This part closes the back of a home battery that stands 50 mm from a wall, and its upper part must set the terminals, 40.5 mm long, back within the body. From the body's underside, rear edge and centreline it meets sides and floor (467 × 807 mm inside, R17.5, welded to it), notched 55 forward above 688; a lid at 810, over a 380 gap; a 436 × 108 connector panel, 745 up, M4 at ±210, 0 and ±46; at 688 an M6 earth stud (165 right seen from the front, 25 forward), wall brackets (M6 at ±222, 16 and 38 forward, 225 N on one) and access to M6 bolts below (0 and ±200.4, 40 forward), through holes that plugs then close; and inside, 70 mm ribs at ±99.7 and bay walls at ±6 and ±194, also welded to it. Air enters low, 70 up; indoors, IP20, 2,000 a year.

On a flat back the terminals would leave 50 − 40.5 = 9.5 mm to the wall, too little for a hand. Two opposite folds set the upper part 55 mm forward, which leaves 64.5 mm and keeps the terminals within the body's depth. Laser-cut and folded DC01 sheet, 1.5 mm thick, welded in and then powder coated with the body, does this without a dedicated tool.

The outline fills the body's inside. A tongue 378 mm wide rises into the gap at the top, and the lid rests on its edge. The 404 × 76 mm opening leaves a 16 mm lap for the connector panel, with room for its clinch nuts.

The ledge takes clinch nuts for the wall brackets and a 6 mm hole for the earth stud. Its three 16 mm holes pass the M6 bolts with their 10 mm hexagons. Open, they would fail IP20, which keeps out a 12.5 mm ball, so a 16 mm plug closes each. Twenty slots of 3 × 40 mm stand in four groups beside the ribs, so the ribs don't cover them.

CAD program (CadQuery, mm):

```python
"""Back panel.

The origin is the middle of the body, 405 above its underside and 130 forward of its rear edge;
x points right seen from the front, y to the rear. Constants in _Z count from the ground, 70 below the underside.
"""

import cadquery as cq

WIDTH, HEIGHT, CORNER = 480, 820, 24
DEPTH = 260
SHEET = 1.5
CLINCH = {4: (5.4, 7.9, 2), 6: (8.7, 11, 4)}  # clinch nut: hole, body, height
CASTOR_H = 70
INSET = 5  # keeps body and screw heads behind the front's outline
BODY_W, BODY_H, BODY_R = WIDTH - 2 * INSET, HEIGHT - 2 * INSET, CORNER - INSET
MID_Z = CASTOR_H + BODY_H / 2
FLOOR_Z = CASTOR_H + SHEET
BACK_Y = DEPTH / 2
SIDE_X = BODY_W / 2
STEP_Y, STEP_Z = 75, 758  # the step in the back that takes the cables
OPENING_X = 190
VENT_L, VENT_W, VENT_PITCH = 40, 3, 9
STIFFENER = (370, 60, 6)
EARTH_AT = (165, 105, STEP_Z)
STAY_X = 222
STAY_Y = (92, 114)
ACCESS_D = 16  # the rear pressure bolts and their socket pass through the step
CELL_L = 173.9
CELL_T = 71.7
CELL_H = 204.6
POLE_PITCH = 123
ROWS = 8
LINER = 0.5
BAY_PLAY = 1.5
PAD_FITTED = 2.1
PITCH = CELL_T + LINER + 2 * PAD_FITTED
INNER_X, COLUMN_X, OUTER_X = (PITCH / 2 + k * POLE_PITCH / 2 for k in range(3))  # inner post, middle and outer post of a cell column
WALL_W = 12
WALL_X = WALL_W + CELL_L + 2 * LINER + BAY_PLAY
WALL_BAR_X = [k * (WALL_X + WALL_W) for k in (-1, 0, 1)]
DECK_H = 24
DECK_Z = FLOOR_Z + STIFFENER[2] + DECK_H
STACK_H = ROWS * PITCH + LINER
STACK_Z = DECK_Z + STACK_H / 2
ROW_Z = [STACK_Z + (row - (ROWS - 1) / 2) * PITCH for row in range(ROWS)]
RIB_H = 15
BAY_BACK = BACK_Y - SHEET - RIB_H
BAY_D = CELL_H + 2 * LINER + BAY_PLAY
BAY_Y = BAY_BACK - BAY_D / 2
PRESS_BOLT_Y = [BAY_Y + y for y in (-75, -25, 25, 80)]
PANEL_W = 436
PANEL_H = 108
PANEL_LAP = 16
PANEL_Z = 815
PANEL_SCREWS = [(x, z) for x in (-210, 0, 210) for z in (-46, 46)]
SIDES = (-1, 1)


step = STEP_Z - MID_Z

# folded sheet, bent with an inside radius of one sheet thickness
back = (
    cq.Workplane("YZ")
    .polyline([
        (BACK_Y, -BODY_H / 2),
        (BACK_Y, step),
        (STEP_Y, step),
        (STEP_Y, BODY_H / 2),
        (STEP_Y - SHEET, BODY_H / 2),
        (STEP_Y - SHEET, step - SHEET),
        (BACK_Y - SHEET, step - SHEET),
        (BACK_Y - SHEET, -BODY_H / 2),
    ])
    .close()
    .extrude(SIDE_X, both=True)
)
for y, z, r in [
    (BACK_Y, step, 2 * SHEET),
    (BACK_Y - SHEET, step - SHEET, SHEET),
    (STEP_Y, step, SHEET),
    (STEP_Y - SHEET, step - SHEET, 2 * SHEET),
]:
    back = back.edges(cq.selectors.NearestToPointSelector((0, y, z))).fillet(r)

outline = (
    cq.Workplane("XZ")
    .rect(BODY_W - 2 * SHEET, BODY_H - 2 * SHEET)
    .extrude(DEPTH, both=True)
    .edges("|Y")
    .fillet(BODY_R - SHEET)
)
top_edge = (
    cq.Workplane("XZ")
    .center(0, BODY_H / 4)
    .rect(2 * OPENING_X - 2, BODY_H / 2)  # the top cover rests on this edge
    .extrude(DEPTH, both=True)
)
back = back.intersect(outline.union(top_edge))

panel_plane = cq.Workplane("XZ", origin=(0, 0, PANEL_Z - MID_Z))
panel_opening = (
    panel_plane
    .rect(PANEL_W - 2 * PANEL_LAP, PANEL_H - 2 * PANEL_LAP)
    .extrude(DEPTH, both=True)
    .edges("|Y")
    .fillet(4)
)
panel_holes = (
    panel_plane
    .pushPoints(PANEL_SCREWS)
    .circle(CLINCH[4][0] / 2)
    .extrude(DEPTH, both=True)
)
vents = (
    cq.Workplane("XZ", origin=(0, 0, ROW_Z[0] - MID_Z))
    .pushPoints([
        (side * x + k * VENT_PITCH, 0)
        for side in SIDES
        for x in (INNER_X, OUTER_X)
        for k in range(-2, 3)
    ])
    .slot2D(VENT_L, VENT_W, 90)  # air enters behind the cells
    .extrude(DEPTH, both=True)
)
back = back.cut(panel_opening).cut(panel_holes).cut(vents)

step_plane = cq.Workplane("XY", origin=(0, 0, step))
earth_hole = step_plane.pushPoints([EARTH_AT[:2]]).circle(6 / 2).extrude(-SHEET)
access_holes = (
    step_plane
    .pushPoints([(x, PRESS_BOLT_Y[-1]) for x in WALL_BAR_X])
    .circle(ACCESS_D / 2)
    .extrude(-SHEET)
)
stay_holes = (
    step_plane
    .pushPoints([(side * STAY_X, y) for side in SIDES for y in STAY_Y])
    .circle(CLINCH[6][0] / 2)
    .extrude(-SHEET)
)
back = back.cut(earth_hole).cut(access_holes).cut(stay_holes)

result = back
```
